Needed: the ring that carries the magnets of a hollow motor rotor and closes their magnetic circuit. 10,000 a year.

- It is bonded onto a 42 mm shaft and passes on up to 3.8 N m.
- It carries 28 flat magnets, 25 mm long, 4.2 wide and 2 thick, with edges rounded to 0.35, evenly spaced with alternating poles and glued on. A comb spaces them. The glue needs at least 0.05 mm under each.
- The magnets run in a stator bore of 51 mm and need at least 0.5 mm of air. Each sends about 0.96 T through its face.
- Speed reaches about 3,850 rpm, the magnets get to about 115 °C, and condensation is possible.

Flux from half of each magnet returns through the wall, so the ring must be magnetic steel. I make the outside 45.7 mm. With glue and magnets that comes to 49.92 mm over the corners, so 0.54 mm of air remains. The wall is then 1.85 mm and carries 0.96 × 2.1/1.85 = 1.1 T, where low-carbon steel saturates near 2.

The outside stays round, without 28 flats. Under a flat magnet the glue only grows from 0.05 mm at the middle to 0.12 at the edges, and the comb does the spacing. The ring is as long as the magnets, 25 mm.

It is turned from seamless tube, with outside and bore finished in one chucking, so they run true and no jaw squeezes the thin wall. Nickel plating keeps off rust. The bore has 0.3 mm chamfers to lead in the shaft, and the outer edges 0.15. At 3.8 N m the shaft bond sees only 181 N over 3,200 mm², about 0.06 MPa, so it needs no key.

The part in build123d (millimetres):

```python
"""Rotor ring."""

from build123d import *

ROTOR_BORE = 42  # H7, for the host's shaft
ROTOR_L = 25  # as long as the magnets
ROTOR_D = 45.7  # the wall returns the flux at 1.1 T; low-carbon steel saturates at 2
ROTOR_CHAMFER, ROTOR_EDGE = 0.3, 0.15

with BuildPart() as ring:
    with BuildSketch():
        Circle(ROTOR_D / 2)
        Circle(ROTOR_BORE / 2, mode=Mode.SUBTRACT)
    extrude(amount=ROTOR_L)
    chamfer(ring.edges().filter_by(GeomType.CIRCLE).group_by(SortBy.RADIUS)[0], ROTOR_CHAMFER)
    chamfer(ring.edges().filter_by(GeomType.CIRCLE).group_by(SortBy.RADIUS)[-1], ROTOR_EDGE)

result = ring.part
```
